If the control of a linear axis fails, its carriage runs into two of these stops at once, 120 kg at 0.83 m/s, which gives each stop 21 J and an estimated 4 J more from the motor's rotor. Each stop stands on the inner face of a 10 mm thick end plate, over a tapped M4 through hole 13 mm below the plate's top edge, and is struck by a flat face that reaches 12 mm to each side of the hole's axis, 12 mm below it and 29 mm above. At the end of the normal stroke this face is 25 mm from the plate, and a limit switch that opens 2 mm further on must act before contact; the axis works in a dry hall, and 1,200 stops a year are needed.

The stop must take about 25 J within a few millimetres, and metal must not meet metal.

- **Length:** at 15 mm, contact starts 10 mm past the stroke, 8 mm after the limit opens.
- **Screw:** an M4 cap screw sits on a 3 mm floor at the bottom of an 8 mm counterbore. Its 4 mm head ends 7 mm above the plate, so 8 mm of squeeze is free. Over that distance 25 J means a mean force of 25 / 0.008 = 3.1 kN.
- **Material:** polyurethane of 95 Shore A. I estimate 4 to 7 mm of squeeze, which is still to be tested.
- **Diameter:** 20 mm keeps the whole end on the striking face, with 2 mm to spare at the sides and below. It also leaves 3 mm to the plate's top edge.
- **Process:** moulded, since 1,200 identical pieces a year carry a simple mould. The mould parts at the flat back, so the flash line stays off the struck end, whose rim has a 1 mm radius.

The part in build123d (millimetres):

```python
"""Bumper."""

from build123d import *

CLEAR = {3: 3.4, 4: 4.5, 5: 5.5, 6: 6.6}
CBORE = {3: 6.5, 4: 8, 5: 10, 6: 11}
BUMPER_D = 20
BUMPER_L = 15
BUMPER_R = 1
BUMPER_FLOOR = 3  # under the screw's head, which stays clear up to 8 of squeeze
UP = (Align.CENTER, Align.CENTER, Align.MIN)

with BuildPart() as bumper:
    Cylinder(BUMPER_D / 2, BUMPER_L, align=UP)
    fillet(bumper.edges().sort_by(Axis.Z)[-1], BUMPER_R)
    with Locations((0, 0, BUMPER_L)):
        CounterBoreHole(CLEAR[4] / 2, CBORE[4] / 2, BUMPER_L - BUMPER_FLOOR)

result = bumper.part
```
